- End fitting of a hydraulic ram; the same part serves both ends.
- It turns on a 35 mm pin in a plain bush, 39 mm outside and 40 mm long.
- It swings between two lugs that stand 54 mm apart. At the cylinder's end they are rounded to 32 mm about the pin, towards the ram. At the rod's end the eye turns 94° in them, and with the ram run out the end of the rod lies between them.
- On the ram's side it meets either the flat end of a 45 mm rod, bevelled 5 mm for its weld, or a flat cylinder cap 95 mm across, which is wider than the gap between the lugs.
- Load: 100 kN of push along the ram, never pull.
- Pin and bush run dry, in oily dust.
- Wanted: 48 a year.

Pushing 100 kN through a 35 x 40 mm bush gives 71 MPa, which a dry composite bush takes at these slow swings. The eye is 46 mm wide. It covers the bush and floats 4 mm each way between the lugs, so the ram is not forced sideways.

The body is milled from S355 flat bar. It is 64 mm high, round about the pin, with 12.5 mm beside the 39 mm bore. Its flat seat is 44 mm from the pin axis. On the cap, an 8 mm weld round the seat then ends 36 mm from the axis, 4 mm clear of the lugs' round ends, and the wide cap stays clear as well. The rod swings in between its lugs, where a weld 8 mm proud of it would be 61 mm wide and jam in the 54 mm gap. Its weld therefore only fills the 5 mm bevel, and is ground flush with the sides of the eye.

The seat for the bush is bored after welding, since the heat would distort it. Chamfers of 1 mm on both sides let the bush in.

The part in CadQuery (millimetres):

```python
"""Ram eye."""

import cadquery as cq

RAM_BUSH = 39
RAM_EYE_D = 64
RAM_EYE_W = 46
RAM_NECK = 44

eye = (
    cq.Workplane("XY")
    .moveTo(0, RAM_EYE_D / 2)
    .lineTo(RAM_NECK, RAM_EYE_D / 2)
    .lineTo(RAM_NECK, -RAM_EYE_D / 2)
    .lineTo(0, -RAM_EYE_D / 2)
    .threePointArc((-RAM_EYE_D / 2, 0), (0, RAM_EYE_D / 2))
    .close()
    .extrude(RAM_EYE_W / 2, both=True)
    .faces(">Z")
    .workplane(origin=(0, 0, 0))
    .cskHole(RAM_BUSH, RAM_BUSH + 2, 90)
    .faces("<Z")
    .workplane(origin=(0, 0, 0))
    .cskHole(RAM_BUSH, RAM_BUSH + 2, 90)
)

result = eye
```
